A floating brush head in a robot vacuum hangs on two 5 mm pins, each lying in a 5.2 mm wide seat that is open at the top, and this part closes one seat. On either side of the pin stands a post 5.2 mm across with a 1.7 mm pilot hole for a 2.2 × 6.5 mm tapping screw, whose head is 4.2 mm wide; the posts are 11.2 mm apart, and their faces lie 2.6 mm above the pin's axis. A jammed brush can lift the pin with 13 N, and 200,000 are needed a year.

Since both post faces lie 0.1 mm above the top of the pin, a flat plate is enough: it holds the pin down and leaves it free to turn. No curved saddle is needed, and the cap fits either way up and either way round.

It is a 2 mm ABS plate with round ends, 16.8 mm long and 5.6 mm wide, which leaves 0.7 mm round each screw head. Two 2.5 mm holes clear the screws, and 4.5 mm of thread remains for the posts.

With 13 N in the middle of the 11.2 mm span, bending is 13 × 11.2 / 4 = 36 N mm. Over a section of 3.7 mm³ that is 10 MPa, about a quarter of what ABS bears. Moulding gives plate and holes in one shot.

The part in CadQuery (millimetres):

```python
"""Pivot cap."""

import cadquery as cq

WALL = 2
SMALL_HOLE = 2.5
SIDES = (1, -1)  # either side of the pin, which runs along x
PIVOT_SCREWS = 5.6


screws = [(0, s * PIVOT_SCREWS) for s in SIDES]
result = (
    cq.Workplane("XY")
    .slot2D(2 * PIVOT_SCREWS + 5.6, 5.6, 90)
    .extrude(WALL)
    .pushPoints(screws)
    .circle(SMALL_HOLE / 2)
    .cutThruAll()
)
```
